The frame of a carton gripper hangs from a vertical tube 80 mm across, and this part joins the tube's lower end to two crossbars. Measured from the tube's axis, the bars' inner faces lie 322.5 mm to each side, each with two M10 screws 80 mm apart. The tube's end has eight M8 threads and two 8 mm dowels on a 60 mm circle. On top, 184 mm to each side, stands a cylinder mount with three M8 screws in a row across the part, 30 mm apart, the middle one 15 mm off the centreline, on opposite sides at the two ends. An air block with two M8 screws 30 mm apart is centred at 95 mm, 15 mm off the centreline. The bars carry a 50 kg carton and about 35 kg of gripper between them, with up to 1 g upward. Each cylinder pushes on its mount with up to 3,010 N, across the part and 70 mm above its top, in opposite directions at the two ends. 300 a year.

Everything here is flat faces and holes, so a length of bar does the job: 645 × 120 × 25 mm of 6061-T6, sawn, milled square and to length at both ends, where the bars seat, and drilled in a jig.

Each end carries half of 85 kg, doubled by the acceleration: 834 N. At the tube's screws the moment is about 272 N m. Two 9 mm holes leave 102 mm of width there, so the bending stress is 272,000 / 10,600 = 26 MPa. The cylinders twist the middle as well: 3,010 N at 82.5 mm above mid-thickness is 248 N m, and on the same width the shear is 248,000 / (0.28 × 102 × 25²) = 14 MPa. Together they make √(26² + 3 × 14²) = 36 MPa. That is low, which suits a part loaded at every carton.

The 25 mm thickness also lets the bars' M10 screws go straight into the ends, 29 mm deep, with 7.5 mm of metal above and below each thread. No welding is needed, so the frame stays true and can be taken apart.

Plain through holes take the screws of tube, mounts and air block from below. Two reamed holes put the dowels, not the screws, in charge of the gripper's angle on the tube.

The part in CadQuery (millimetres):

```python
"""Gripper spine."""

import math
import cadquery as cq

PITCH = {3: 0.5, 4: 0.7, 5: 0.8, 6: 1, 8: 1.25, 10: 1.5, 12: 1.75, 16: 2, 20: 2.5, 24: 3}
CLEAR = {3: 3.4, 4: 4.5, 5: 5.5, 6: 6.6, 8: 9, 10: 11, 12: 13.5, 16: 17.5, 20: 22, 24: 25}
TUBE_PCD = 60
BAR_X = 335
BAR_WIDE = 25
SPINE_WIDE = 120
RAM_X = 184
RAM_Y = 40


def polar(r, angle):
    return r * math.cos(math.radians(angle)), r * math.sin(math.radians(angle))


def circle_of(pcd, count, start=0, about=(0, 0)):
    return [(about[0] + x, about[1] + y) for x, y in (polar(pcd / 2, start + 360 * k / count) for k in range(count))]


def tapped(d, depth, x):
    """Tool for a tapped hole with its drilled pilot, running along -x from the face at x."""
    pilot = round(d - PITCH[d] + 0.01, 1)
    deep = depth + 3 * PITCH[d]
    return (
        cq.Workplane("XY")
        .polyline([
            (x, 0),
            (x, d / 2),
            (x - depth, d / 2),
            (x - depth, pilot / 2),
            (x - deep, pilot / 2),
            (x - deep - 0.3 * pilot, 0),
        ])
        .close()
        .revolve(360, (0, 0), (1, 0))
    )


TUBE_PINS = circle_of(TUBE_PCD, 2)
TUBE_SPOTS = [at for k, at in enumerate(circle_of(TUBE_PCD, 10)) if k % 5]
SPINE_HALF, SPINE_THICK = BAR_X - BAR_WIDE / 2, 25
SPINE_SCREWS, LUG_SCREWS = [(y, -SPINE_THICK / 2) for y in (-40, 40)], (-5, 25, 55)
LUG_SPOTS = [(way * RAM_X, way * (y - RAM_Y)) for way in (1, -1) for y in LUG_SCREWS]
MANIFOLD_AT, MANIFOLD_SCREWS = (95, 15), [(-15, 0), (15, 0)]
MANIFOLD_SPOTS = [(MANIFOLD_AT[0] + x, MANIFOLD_AT[1] + y) for x, y in MANIFOLD_SCREWS]

part = (
    cq.Workplane("XY")
    .rect(2 * SPINE_HALF, SPINE_WIDE)
    .extrude(-SPINE_THICK)
    .pushPoints(TUBE_PINS)
    .hole(8)
    .pushPoints(MANIFOLD_SPOTS + TUBE_SPOTS + LUG_SPOTS)
    .hole(CLEAR[8])
)

screw = tapped(10, 29, SPINE_HALF)
for y, z in SPINE_SCREWS:
    tool = screw.translate((0, y, z))
    part = part.cut(tool).cut(tool.mirror("YZ"))

result = part
```
